A servo's 19 mm shaft is gripped in its coupling by a bought locking element, two slit cones that tighten when pressed together. You design what presses them.

Datum: the coupling's end face.
- A pocket round the shaft, 24 mm wide and 7.5 deep. The outer cone stands on its floor. The inner one, on the shaft, stands 1 mm out of the outer, and together they are 6.3 mm long.
- The shaft ends 0.5 mm below the face.
- Four M3 threads, 6 mm deep, on a 30 mm circle.

Everything is fitted and released from one end, through a reducer bore 36 mm across, with the motor already in place. No pressing force may go through the motor's bearings. The grip has to reach 25 N m, against the motor's peak of about 7, and the whole turns at 4,800 rpm. It runs dry and enclosed. 1,500 a year.

The cones end 7.5 − 6.3 = 1.2 mm below the coupling's face, so the cap needs a nose that reaches in. I make it 2.2 mm long. With the cones seated, 1 mm stays open between cap and coupling, so the screws' whole pull goes into the cones. With the outer cone on the floor, not all of it would come back through the coupling: the nose would press the inner cone, which slides on the shaft as it tightens and drags it toward the motor. The friction that holds 25 N m at the shaft's radius of 9.5 mm is 25 / 0.0095 = 2,630 N, and up to that much could reach the motor's bearings. So I turn the locking element end for end. The inner cone stands still on the floor, the nose presses the outer one, which stands 1 mm out of it, and the drag stays within the coupling. The element is 6.3 mm long either way, so pocket and cap keep their sizes. It also fits either way, so the assembly sheet must say: inner cone first, thick end to the floor.

The nose is 23.8 mm across, to enter the 24 mm pocket freely. Its bore of 19.4 clears the shaft, which stands 0.7 mm beyond the cones.

The 36 mm reducer bore limits the head. At 35.5 mm it passes, and it just covers the M3 heads on their 30 mm circle. It is 4 mm thick.

All this is round but for four 3.4 mm holes, so it is turned from C45 bar, drilled and blackened.

The model, in CadQuery:

```python
"""J2 clamp cap."""

import cadquery as cq

CLEAR = {3: 3.4, 4: 4.5, 5: 5.5, 6: 6.6, 10: 11}
SERVO_750_SHAFT = 19
LOCK_RING, LOCK_DEPTH, LOCK_CAP = (24, 6.3), 7.5, (35.5, 4, 1)  # the cap's diameter, thickness and gap
m, pcd, count, start = 3, 30, 4, 45  # a bolt circle

# z = 0 on the locking ring: the nose presses its outer cone, and the inner one stands on the pocket's floor.
(d, thick, gap), bore, nose = LOCK_CAP, SERVO_750_SHAFT + 0.4, LOCK_RING[0] - 0.2
length = LOCK_DEPTH - LOCK_RING[1] + gap

part = (
    cq.Workplane("XY")
    .circle(nose / 2)
    .extrude(length)
    .union(cq.Workplane("XY", origin=(0, 0, length)).circle(d / 2).extrude(thick))
    .cut(cq.Workplane("XY").circle(bore / 2).extrude(length + thick))
)
part = part.faces(">Z").edges().chamfer(0.3)
part = part.faces("<Z").edges(cq.selectors.RadiusNthSelector(-1)).chamfer(0.3)

holes = (
    cq.Workplane("XY")
    .polarArray(pcd / 2, start, 360, count)
    .circle(CLEAR[m] / 2)
    .extrude(length + thick)
)

result = part.cut(holes)
```
